A small crank turns the motor's rotation into the walking motion of a toy. Measure outward along its shaft from the gearbox's side wall.

The shaft is steel, 1.5 mm thick and knurled, and ends 0.35 mm outside the wall. The wall itself, 1.1 mm thick, offers a greased round seat of 3.55 mm bore; the shaft's own seat ends 4.4 mm inside. Outside, a drive link of 0.7 mm plastic sheet passes by, its inner face at 1.7 mm. It has a 3.1 mm hole that must travel on a 2.5 mm radius. Between wall and link hangs the frame's sheet, which comes to 5.5 mm from the shaft's axis on both sides.

The crank runs at 730 rpm both ways and gets 8 mNm when the motor stalls, which is 3.2 N at the link. A child pushes the link on by hand, with no further part, and it must then turn freely. 100,000 a year.

Hub, arm and pin are one moulding in PA6, which runs well in a greased seat and is springy enough for a snap-on pin.

- **Hub:** 3.4 mm across, with 0.15 mm of play in the seat. Its bore is 1.44 mm, a press fit on the knurled shaft, and 4 mm deep. Its floor sets how far the crank goes on.
- **Arm:** 1.25 mm thick, which leaves about 0.3 mm to the wall and 0.1 mm to the link. It sweeps a radius of 5 mm, 0.5 mm clear of the frame.
- **Pin:** 2.9 mm thick, 2.5 mm off the axis, with two spring wings 3.9 mm across. They close to pass the 3.1 mm hole and open behind it. Their ends are flat and leave 0.45 mm of end play; sloping ends would wedge against the link and brake it.

The mould parts through both axes, so the wings need no slide. One slide forms the bore.

The model, in build123d:

```python
"""Crank. About the outer face of its arm, 1.6 mm outside the gearbox's wall, with Z outward. The pin, on +X, snaps through the drive link.

FIN_X (the middle of the link's sheet), CRANK_X and CRANK_HUB_X (the inner ends of arm and hub) count from the toy's middle. There the wall's outer face is at 11.66.
"""

from math import radians, tan
from build123d import *

SHEET = 0.7
HOLE, SHANK = 3.1, 2.9
BARB, BARB_LENGTH, BARB_TIP, STEM, WING_W, WING_T = 3.9, 3.5, 1.6, 0.8, 1.6, 0.6  # the arrowhead: a stem and two springy wings
BARB_RAMP = 30  # slope of the wings' ends in degrees, unless another is given; the crank's are flat
THROW = 2.5
FIN_X = 13.7
LEAD_IN = 0.2
SHAFT_BORE = 1.44
CRANK_HUB_D, CRANK_HUB_X, CRANK_X, CRANK_W = 3.4, 8, 12, 5
CRANK_ARM = FIN_X - SHEET / 2 - 0.1 - CRANK_X
UP = (Align.CENTER, Align.CENTER, Align.MIN)


def flip(point):
    return Vector(-point.X, point.Y, point.Z)


def both_sides(half):
    """A whole outline from its half at +X."""
    return [*half, *(flip(c) if isinstance(c, Vector) else (-c[0], *c[1:]) for c in reversed(half))]


def ring(items):
    return list(zip(items, [*items[1:], items[0]]))


def fitted(corners):
    """Corners (point, radius) with each radius cut down to what its two edges allow, and how far its arc reaches."""
    out = []
    for k, (point, radius) in enumerate(corners):
        near = corners[k - 1], corners[(k + 1) % len(corners)]
        slope = tan(radians((near[0][0] - point).get_angle(near[1][0] - point)) / 2)
        reach = min(radius / slope, *((p - point).length * (0.49 if r else 0.9) for p, r in near))
        out.append((point, reach * slope, reach))
    return out


def contour(corners):
    """The closed wire through corners (point, radius)."""
    edges, ends = [], []
    for k, (point, radius, reach) in enumerate(fitted(corners)):
        back, forth = ((corners[j % len(corners)][0] - point).normalized() for j in (k - 1, k + 1))
        ends.append((point + back * reach, point + forth * reach))
        if radius:
            edges.append(Edge.make_tangent_arc(ends[-1][0], -back, ends[-1][1]))
    return Wire([*edges, *(Edge.make_line(a[1], b[0]) for a, b in ring(ends))])


def outline(corners):
    """A face for a sketch, from corners (x, y) or (x, y, radius)."""
    face = Face(contour([(Vector(*c[:2]), c[2] if len(c) > 2 else 0) for c in corners]))
    return face if face.normal_at().Z > 0 else -face


def level(z):
    return Plane.XY.offset(z)


def barbed_shank(grip, ramp=BARB_RAMP):
    """A shank that stands on z = 0, with an arrowhead whose wings spring in toward its stem and catch at this height."""
    tip, collar, rise = grip + BARB_LENGTH, grip - 0.3, (BARB - HOLE) / 2 * tan(radians(ramp))
    with BuildPart() as wings:
        with BuildSketch(Plane.XZ):
            Polygon((0, grip), (HOLE / 2, grip), (BARB / 2, grip + rise), (BARB / 2, grip + 0.3), (BARB_TIP / 2, tip), (0, tip), align=None)
        revolve()
        Box(BARB + 1, WING_W, 2 * tip, mode=Mode.INTERSECT)
        with BuildSketch(Plane.XZ):
            add(outline(both_sides([(BARB / 2 - WING_T, collar), (BARB / 2 - WING_T, grip + 0.3), (STEM / 2 + 0.1, tip - 0.7)])))
        extrude(amount=SHANK, both=True, mode=Mode.SUBTRACT)
    with BuildPart() as shank:
        with BuildSketch(Plane.XZ):
            Polygon((0, 0), (SHANK / 2, 0), (SHANK / 2, grip + 1), (BARB_TIP / 2 - 0.1, tip), (0, tip), align=None)
        revolve()
        with Locations((STEM / 2 + SHANK / 2, 0, collar), (-STEM / 2 - SHANK / 2, 0, collar)):
            Box(SHANK, 2 * SHANK, tip, align=UP, mode=Mode.SUBTRACT)
        add(wings.part)
    return shank.part


def bore(d, mouth, length):
    """A hole up from this height, with a lead-in at its mouth."""
    profile = [(0, mouth), (d / 2 + LEAD_IN / 2, mouth), (d / 2, mouth + LEAD_IN), (d / 2, mouth + length), (0, mouth + length)]
    return Solid.revolve(Plane.XZ * outline(profile), 360, Axis.Z)


def crank_bore():
    return bore(SHAFT_BORE, CRANK_HUB_X - CRANK_X - CRANK_ARM, CRANK_X - CRANK_HUB_X)


with BuildPart() as crank:
    with BuildSketch():
        SlotCenterPoint((THROW / 2, 0), (0, 0), CRANK_W)
    extrude(amount=-CRANK_ARM)
    with BuildSketch(level(-CRANK_ARM)):
        Circle(CRANK_HUB_D / 2)
    extrude(amount=CRANK_HUB_X - CRANK_X)
    add(crank_bore(), mode=Mode.SUBTRACT)
    add(Pos(THROW, 0) * barbed_shank(SHEET + 0.45, ramp=0))

result = crank.part
```
